A sprung arm that carries a robot's drive wheel has two parallel side plates, 74.5 mm apart; 40 plates are needed a year. From the wheel's axis, with x toward the motor and y up, each plate takes a flange bearing on two M6 screws at x ±26.5, a 12 mm bush for the pivot at (125, −23), and cross blocks held by M5 screws at (−105 ± 6.5, −6) and (125, 14 ± 6.5), while the inner plate also carries a gearbox at (85, 0) with a 28 mm pilot and four M5 screws on a 47 mm circle, which must shift 1.5 mm each way to tension a belt. An 18 mm axle collar enters the outer plate; the wheel load reaches 400 N, the spring end 217 N and the gearbox torque 11 N m, on wet floors, with the base's floor 42 mm below the axis when the arm is level; the arm swings 4.3° each way about its pivot.

One drawing can serve all four plates if each has the gearbox's slots, although only the inner ones use them. At this number that is cheaper than two kinds of plate.

I laser-cut it from 6.35 mm S235. This gives the M6 bearing screws a full diameter of thread, so no nuts are needed next to the wheel. Strength is no issue: at the axle bore 217 × 105 = 23 N m on one plate alone gives about 9 MPa.

The bore is 24 mm, which clears the axle's collar by 3 mm all round. Pilot and screw slots allow the 1.5 mm of belt travel each way.

The outline is 258 mm long and tapers toward the spring, where the arm swings furthest down. Threads, screw holes and the reamed bush seat are made in a jig, so that they line up from plate to plate. Zinc plating protects it, with the fits masked.

CAD program (build123d, mm):

```python
"""Arm cheek."""

import math
from functools import cache
from build123d import *

SEAT_T = 6.35
CLEAR = {3: 3.4, 4: 4.5, 5: 5.5, 6: 6.6, 8: 9}  # ISO 273 clearance holes
ARM_T = SEAT_T
CHEEK_OUTLINE = [(-121, -17), (-30, -24), (110, -35), (137, -35), (137, 31), (60, 31), (-30, 24), (-121, 5)]
MOTOR_U, PIVOT_U, PIVOT_V, TIE_V, SPRING_U, SPRING_V = 85, 125, -23, 14, -105, -6
BLOCK_PITCH = 13
CHEEK_BORE = 24
UNIT_PITCH = 53
GEAR_BOSS = 28
GEAR_PCD = 47
TAKE_UP, TAKE_UP_W = 1.5, 5.3  # the gearbox slides so far each way in its slots, to tension the belt; their width
PIN_D = 10
SIDES = (1, -1)


def grid(across, along):
    return [(x * across / 2, y * along / 2) for x in SIDES for y in SIDES]


GEAR_HOLES = grid(GEAR_PCD * math.sqrt(0.5), GEAR_PCD * math.sqrt(0.5))


def drill(places, d, depth):
    """Holes along each place's z, reaching depth to either side of it."""
    with Locations(*places):
        Hole(d / 2, depth)


@cache
def make_arm_cheek():
    with BuildPart() as cheek:
        with BuildSketch() as blank:
            Polygon(*CHEEK_OUTLINE, align=None)
            fillet(blank.vertices(), 6)
            Circle(CHEEK_BORE / 2, mode=Mode.SUBTRACT)
            with Locations((MOTOR_U, 0)):
                SlotCenterToCenter(2 * TAKE_UP, GEAR_BOSS + 0.3, mode=Mode.SUBTRACT)
                with Locations(GEAR_HOLES):
                    SlotCenterToCenter(2 * TAKE_UP, TAKE_UP_W, mode=Mode.SUBTRACT)
        extrude(amount=ARM_T)
        drill([(SPRING_U + side * BLOCK_PITCH / 2, SPRING_V) for side in SIDES] + [(PIVOT_U, TIE_V + side * BLOCK_PITCH / 2) for side in SIDES], CLEAR[5], 10)
        drill([(side * UNIT_PITCH / 2, 0) for side in SIDES], 6, 10)
        drill([(PIVOT_U, PIVOT_V)], PIN_D + 2, 10)  # H7 seat of the bush
    return cheek.part


result = make_arm_cheek()
```
